- Job: first reduction after the motor in the wheel drive of a robot vacuum cleaner. It takes the motor's pinion and drives the next gear.
- Datum: inner face of the gear case, heights measured outward.
- Driver: brass pinion, 12 teeth, module 0.5, profile shift +0.3, from 2.1 to 6.1, centre 11.5 mm away.
- Driven: nylon wheel, 34 teeth, module 0.5, shift -0.3, from 4.7 to 7.2, centre 11.5 mm away on the other side.
- Runs on a fixed 2 mm steel pin between bosses at 2.15 and 7.55.
- Ratio wanted: 2.83 in each mesh.
- Motor torque: 8 mN m rated, 13 at the current limit. The gear turns at up to about 3,000 rpm.
- Greased, closed case, some fine dust.
- 1,000,000 a year.

Both centre distances are 11.5 mm at module 0.5, which makes 46 teeth a pair. So this is a 34-tooth wheel with a 12-tooth pinion on its face, shifted -0.3 and +0.3 to suit their mates. The shift also thickens the small pinion's roots.

I mould it in acetal, which runs well on steel and against nylon. The wheel is 2 mm wide, from 2.3 to 4.3, and so clears the next wheel, which overlaps it in plan, by 0.4 mm. The pinion runs on to 7.4, past both faces of its mate.

At the current limit the pinion passes on 13 x 2.83 = 37 mN m, or 12 N at its 3 mm pitch radius. Over 2.5 mm of contact that is about 33 MPa at the root, acceptable for short jams.

The bore is 2.15 mm, for free running, with a chamfer that helps it onto the pin. All teeth lie in one mould half, so they stay concentric.

The part in build123d (millimetres):

```python
"""First gear."""

import math
from math import cos, radians, sin, tan
from build123d import *

ADD = Mode.ADD
CUT = Mode.SUBTRACT
SIDES = (1, -1)  # the two flanks of a tooth


def toward(start, distance, angle):
    return start[0] + distance * cos(radians(angle)), start[1] + distance * sin(radians(angle))


draft = 0.6
lead_in = 0.3  # chamfer at the mouth of a bore and on the end of a peg
case_depth = 16
pinion_teeth, wheel_teeth, shift = 12, 34, 0.3
stage_modules = (0.5, 0.5, 0.6, 0.8)
stage_planes = ((2.3, 4.3), (4.7, 7.2), (7.6, 10.6), (11, 15.5))  # each stage's wheel, from the case's inner face
gear_bore = 2.15


def teeth(count, module, offset=0.0):
    """A spur gear's outline: 20 degree involute flanks, 0.1 of backlash in a pair, a tooth on +x."""
    pitch = module * count / 2
    base, root, tip = pitch * cos(radians(20)), pitch - module * (1.25 - offset), pitch + module * (1 + offset)
    involute = lambda r: tan(math.acos(min(base / r, 1))) - math.acos(min(base / r, 1))
    half = lambda r: math.degrees((math.pi * module / 2 + 2 * offset * module * tan(radians(20)) - 0.05) / (2 * pitch) + involute(pitch) - involute(r))
    foot = base if base > root + 0.1 else root
    edges = []
    for k in range(count):
        at = lambda r, side, step=0: toward((0, 0), r, (k + step) * 360 / count + side * half(r))
        middle = (foot + tip) / 2
        edges += [Edge.make_three_point_arc(at(foot, side), at(middle, side), at(tip, side)) for side in SIDES]
        edges += [Edge.make_line(at(tip, -1), at(tip, 1)), Edge.make_line(at(root, 1), at(root, -1, 1))]
        edges += [Edge.make_line(at(root, side), at(foot, side)) for side in SIDES if foot > root]
    face = Face(Wire(edges))
    return Sketch([face if face.normal_at().Z > 0 else -face])


class Prism(BasePartObject):
    """An outline extruded from z0 to z1. It narrows on its way by taper, the draft."""

    def __init__(self, plan, z0, z1, taper=draft, mode=ADD):
        way, solids = Vector(0, 0, z1 - z0), []
        for face in plan.faces():
            solid = Solid.extrude(face.moved(Pos(Z=z0)), way)
            walls = [side for side in solid.faces() if abs(side.normal_at().Z) < 1e-6]
            solids.append(solid.draft(walls, Plane((0, 0, z0), z_dir=way), taper) if taper else solid)
        super().__init__(Part(solids), mode=mode)


class Plate(Prism):
    """An outline extruded without draft: a floor, or an opening through one."""

    def __init__(self, plan, z0, z1, mode=ADD):
        super().__init__(plan, z0, z1, 0, mode)


class Boss(BasePartObject):
    """Round bosses or recesses of diameter d at z0, which narrow toward z1 by taper."""

    def __init__(self, d, z0, z1, at=((0, 0),), taper=draft, mode=ADD):
        length = abs(z1 - z0)
        planes = [Plane((x, y, z0), x_dir=(1, 1, 0), z_dir=(0, 0, z1 - z0)) for x, y in at]
        end_r = d / 2 - length * tan(radians(taper))
        solids = [Solid.make_cone(d / 2, end_r, length, plane) if taper else Solid.make_cylinder(d / 2, length, plane) for plane in planes]
        super().__init__(Part(solids), mode=mode)


class Bore(Boss):
    """Plain round holes."""

    def __init__(self, d, z0, z1, at=((0, 0),)):
        super().__init__(d, z0, z1, at, 0, CUT)


class LeadIn(Boss):
    """The chamfer at the mouth z0 of holes that run toward z1."""

    def __init__(self, d, z0, z1, at=((0, 0),), size=lead_in):
        super().__init__(d + 2 * size, z0, z0 + math.copysign(size + 0.2, z1 - z0), at, 45, CUT)


def pinion_end(stage):
    """Where the pinion that drives this stage's wheel ends."""
    return stage_planes[stage][1] + 0.2


stage = 0

start, end = stage_planes[stage]
with BuildPart() as gear:
    Plate(teeth(wheel_teeth, stage_modules[stage], -shift), start, end)
    Plate(teeth(pinion_teeth, stage_modules[stage + 1], shift), end, pinion_end(stage + 1))
    Bore(gear_bore, 0, case_depth)
    LeadIn(gear_bore, start, end)

result = gear.part
```
